The body of a two-finger robot gripper. It stands on a round motor cup and carries both fingers' pivots. Datum: the cup's end face on the spindle axis; x is the way the fingers open.

- Pivots: 4 mm pins along y at x ±30.5, 13 mm up, and x ±12.5, 19 mm up. The outer pins go right through, 28 mm long. The inner ones are 10 mm stubs, one from each side and 4.7 mm deep in the palm, so that the crosshead passes between them. Loads up to 500 N and 170 N each.
- A crosshead 14 mm wide and 33 long rides on the spindle, its top between 9.5 and 24.5 mm up. It must not turn with the spindle.
- Spindle tip: runs in a 4 x 6 x 8 mm bush just above the crosshead.
- A 26 mm ball bearing ends flush with the cup and pushes outward with 620 N on its outer ring. A 13 mm collar stands 1 mm proud.
- Cup: M3 threads at (±18.5, ±10); 3 mm dowels at (12.5, 11.5) and (-12.5, -11.5), 3 mm proud.
- The inner links pass outside, 28.6 mm apart.
- 120 a year.

Four pivots, a guide and a bearing seat have to agree, so I mill them all from one block of 6061-T6.

The palm is 28 mm thick and passes between the inner links with 0.3 mm each side. A slot of 14.1 mm runs up the middle. It takes the fingers' roots and guides the 14 mm crosshead, which cannot turn. The cheeks left are 6.95 mm thick; 500 N on a 4 mm pin in both presses at 9 MPa. The pin holes are reamed 3.97 mm in line before the slot is cut, so each pair stays true.

The slot stops at a bridge, 9.5 mm thick, which holds the spindle's bush and stops the crosshead when the fingers open.

The foot bears on the bearing's outer ring, and a relief 20 mm across and 1.5 deep clears the collar. The bearing's outward push meets the fingers' pull in the same block, so the four M3 screws carry little of it. The sides flare to 76 mm round the outer pivots.

CAD program (build123d, mm):

```python
"""Palm. z runs toward the fingertips, and the cup's end face lies at z = 42."""

from build123d import *

HAND_D = 74
CUP_END = 42
PALM_SCREWS = (37, 20)
PALM_SCREW_Z = 70
BALL_RELIEF = (20, 1.5)
PALM_T, PALM_SLOT, PALM_END, PALM_PLAN = 28, 14.1, 76, ((25, 42), (38, 51), (38, 59), (25, 76))
PALM_FOOT, PALM_BLEND = 0.5, 4
KNUCKLE_AT = (30.5, 55)
LINK_AT = (12.5, 61)
PALM_DOWEL_AT = (12.5, 11.5)
CROSSHEAD = (33, 8, 11)
CROSS_PIN_AT = (12.5, 62.5)
BRIDGE = CROSS_PIN_AT[1] + CROSSHEAD[1] / 2
METRIC = {2.5: (0.45, 2.05, 2.9, 4.5, 2), 3: (0.5, 2.5, 3.4, 5.5, 2.5), 4: (0.7, 3.3, 4.5, 7, 3), 5: (0.8, 4.2, 5.5, 8.5, 4),
          6: (1, 5, 6.6, 10, 5), 8: (1.25, 6.8, 9, 13, 6), 12: (1.75, 10.2, 13.5, 18, 10)}
PIN_HOLE = {3: 2.97, 4: 3.97}  # reamed to +0.01; a ground m6 pin (+0.002 to +0.012) is 0.022 to 0.042 tight in it
SLIP = 0.02  # on a dowel's diameter, in the part that lifts off it
UP = (Align.CENTER, Align.CENTER, Align.MIN)
CUT = Mode.SUBTRACT


def polygon(points, plane=Plane.XY):
    return plane * Face(Wire.make_polygon(points))


def section(points, lead_in=0.0):
    """Half section of a round piece from (radius, height) corners, with its outside square corners chamfered."""
    corners = [Vector(*p) for p in points]
    turn = sum(a.cross(b).Z for a, b in zip(corners, corners[1:] + corners[:1]))
    broken = []
    for before, corner, after in zip(corners[-1:] + corners, corners, corners[1:] + corners[:1]):
        a, b = before - corner, after - corner
        if lead_in and corner.X > 0 and abs(a.dot(b)) < 1e-6 and b.cross(a).Z * turn > 0 and min(a.length, b.length) > 2.4 * lead_in:
            broken += [corner + a.normalized() * lead_in, corner + b.normalized() * lead_in]
        else:
            broken.append(corner)
    return polygon(broken, Plane.XZ)


def hole_tool(points):
    return Solid.revolve(section([(0, points[0][1]), *points, (0, points[-1][1])]), 360, Axis.Z)


def drilled(d, depth, above=0.0):
    return hole_tool([(d / 2, above), (d / 2, -depth)])


def counterbored(m, depth, above):
    """The head bears at the origin."""
    head, shank = METRIC[m][3] / 2 + 0.25, METRIC[m][2] / 2
    return hole_tool([(head, above), (head, 0), (shank, 0), (shank, -depth)])


def holes(tool, places):
    add([place * tool for place in places], mode=CUT)


FLIP = Rot(180, 0, 0)


def grid_of(w, h, z=0.0, turn=Pos()):
    return [Pos(x * w / 2, y * h / 2, z) * turn for x in (-1, 1) for y in (-1, 1)]


HALF_TURNS = (Pos(), Rot(0, 0, 180))
PALM_DOWELS = [turn * Pos(*PALM_DOWEL_AT, CUP_END) for turn in HALF_TURNS]

with BuildPart() as p:
    with BuildSketch(Plane.XZ) as s:
        Polygon(*PALM_PLAN, *[(-x, z) for x, z in PALM_PLAN[::-1]], align=None)
        fillet(s.vertices().filter_by_position(Axis.Y, CUP_END + 1, PALM_END), 6)
        with Locations(*[(side * x, z) for x, z in (KNUCKLE_AT, LINK_AT) for side in (-1, 1)]):
            Circle(PIN_HOLE[4] / 2, mode=CUT)
    extrude(amount=PALM_T / 2 + PALM_BLEND, both=True)
    with BuildSketch(Plane.YZ):  # both sides run out onto the cup in a blend
        with Locations((0, CUP_END + PALM_FOOT + PALM_END / 2)), GridLocations(2 * PALM_T, 0, 2, 1):
            RectangleRounded(PALM_T, PALM_END, PALM_BLEND)
    extrude(amount=HAND_D, both=True, mode=CUT)
    Box(100, PALM_SLOT, BRIDGE, align=UP, mode=CUT)
    holes(drilled(*BALL_RELIEF), [Pos(0, 0, CUP_END) * FLIP])
    holes(counterbored(3, PALM_SCREW_Z, PALM_END), grid_of(*PALM_SCREWS, PALM_SCREW_Z))
    holes(drilled(3 + SLIP, 0, 4), PALM_DOWELS)
    holes(drilled(6, PALM_END - BRIDGE), [Pos(0, 0, PALM_END)])

result = p.part
```
